Background: a toy robot's thigh swings 12 degrees each way from the hip, and the boot below must stay level. This part runs behind the thigh and keeps it so. The datum is its upper pivot, at the middle of the leg's width.

- Thigh: 35 mm between its pivots; the link's pivots lie 16.5 behind and 5 below them.
- Pelvis: sleeve with its mouth 7.5 toward the robot's middle, 12.2 deep, bore 6.2 at the mouth and narrowing 0.6 degrees a side.
- Boot: two bosses, one on each side, bore 4.1, with faces 3.7 apart; the slot above them is as wide.
- Load: 67 N fore or aft at the floor, 57 below the knee, shared between knee and link.
- Nothing else may hold it in the pelvis; the boot is closed round its lower end.
- Yearly need: 200,000, two in each toy.

To keep the boot level the link must copy the thigh: 35 mm between centres, parallel to it. The knee is 57 above the pull. The link's lever about it shrinks to 15.1 at one end of the swing, so the link takes up to 67 x 57 / 15.1 = 253 N, pushing or pulling.

The bar is acetal, 5 x 3.4 mm, which fits the boot's slot with 0.3 to spare. It carries 15 N/mm² and would buckle at about 350 N.

The upper peg is 6 mm at the pelvis's side, 7.5 from the datum, and reaches 12 deep from there, so the link can't work its way out or lean. It is cored 8 mm from each end, but left solid at that side. If the sleeve ended there and the peg took the whole 253 N x 7.5 mm alone, it would see 90 N/mm², more than acetal bears. The two lower pegs, 3.9 across and held on both sides, take a share, but only by bending the bar sideways, and beside its 15 N/mm² the bar yields at about 480 of the 1,900 N mm. That would leave the peg at least 67 N/mm², and acetal yields at about 65: the link would fail under the full load. So the pelvis's designer is asked to carry the sleeve 4 mm further out round the peg, as a collar 9.2 across, its bore widening at the same 0.6 degrees to 6.28 at the new mouth; the link needs it. The peg's taper runs on to the bar, so it fits the longer bore with the same 0.2 to spare, and the sleeve clears the bar by 1.8. The lever is then 3.5 mm and the peg, though cored there, sees 42 N/mm² even if it takes the whole load alone. That is the point to test.

The mould parts on the middle plane.

The model, in FreeCAD:

```python
"""Leg link."""

import math
import FreeCAD as App
import Part
from FreeCAD import Vector

DRAFT = 0.6  # on ribs, bosses and bores
LEAD_IN = 0.4  # chamfer on the mouths of bores and the tips of pegs
LEG_X = 33
THIGH = 35
PELVIS_X = 25.5
TRUNNION = 3.9
LINK_T, LINK_W, LINK_EYE = 3.4, 5, 7
LINK_PEG, LINK_GRIP, LINK_CORE = 6, 12, (2.8, 8)  # the link's upper peg, its depth behind the pelvis's side, from which the sleeve is to stand out 4, and the core in each of its ends
X = Vector(1, 0, 0)


def tan(degrees):
    return math.tan(math.radians(degrees))


def rect(x, y0, y1, z0, z1):
    """A closed rectangular wire across the x axis."""
    return Part.makePolygon([Vector(x, y0, z0), Vector(x, y1, z0), Vector(x, y1, z1), Vector(x, y0, z1), Vector(x, y0, z0)])


def make_leg_link():
    """: it is as long as the thigh and parallel to it; about its upper peg, which points to the pelvis."""
    tip, (core, deep) = PELVIS_X - LINK_GRIP - LEG_X, LINK_CORE
    tip_r = LINK_PEG / 2 - (LINK_GRIP - LEAD_IN) * tan(DRAFT)

    # one half of the link, from its middle plane outwards
    x = LINK_T / 2
    inset = x * tan(1)
    bar = Part.makeLoft([
        rect(0, -LINK_W / 2, LINK_W / 2, -THIGH, 0),
        rect(x, -LINK_W / 2 + inset, LINK_W / 2 - inset, -THIGH + inset, -inset),
    ], True, True)
    eye = Part.makeCone(LINK_EYE / 2, LINK_EYE / 2 - inset, x, Vector(0, 0, 0), X)
    upper_eye = eye.rotated(Vector(0, 0, 0), X, 180)  # turns the seam into the bar
    lower_eye = eye.translated(Vector(0, 0, -THIGH))

    # a peg with a chamfered tip
    shoulder = x + 3 - LEAD_IN
    trunnion = Part.makeCylinder(TRUNNION / 2, shoulder - x, Vector(x, 0, -THIGH), X)
    trunnion_tip = Part.makeCone(TRUNNION / 2, TRUNNION / 2 - LEAD_IN, LEAD_IN, Vector(shoulder, 0, -THIGH), X)
    half = bar.multiFuse([upper_eye, lower_eye, trunnion, trunnion_tip]).removeSplitter()

    # the upper peg
    length = -tip - LEAD_IN
    peg = Part.makeCone(tip_r, tip_r + length * tan(DRAFT), length, Vector(tip + LEAD_IN, 0, 0), X)
    peg_tip = Part.makeCone(tip_r - LEAD_IN, tip_r, LEAD_IN, Vector(tip, 0, 0), X)
    link = half.multiFuse([half.mirror(Vector(0, 0, 0), X), peg, peg_tip]).removeSplitter()

    # cored out
    for end, way in ((tip, 1), (LINK_T / 2, -1)):
        link = link.cut(Part.makeCone(core / 2, core / 2 - deep * tan(DRAFT), deep, Vector(end, 0, 0), X * way))
    return link.removeSplitter()


result = make_leg_link()
Part.show(result)
```
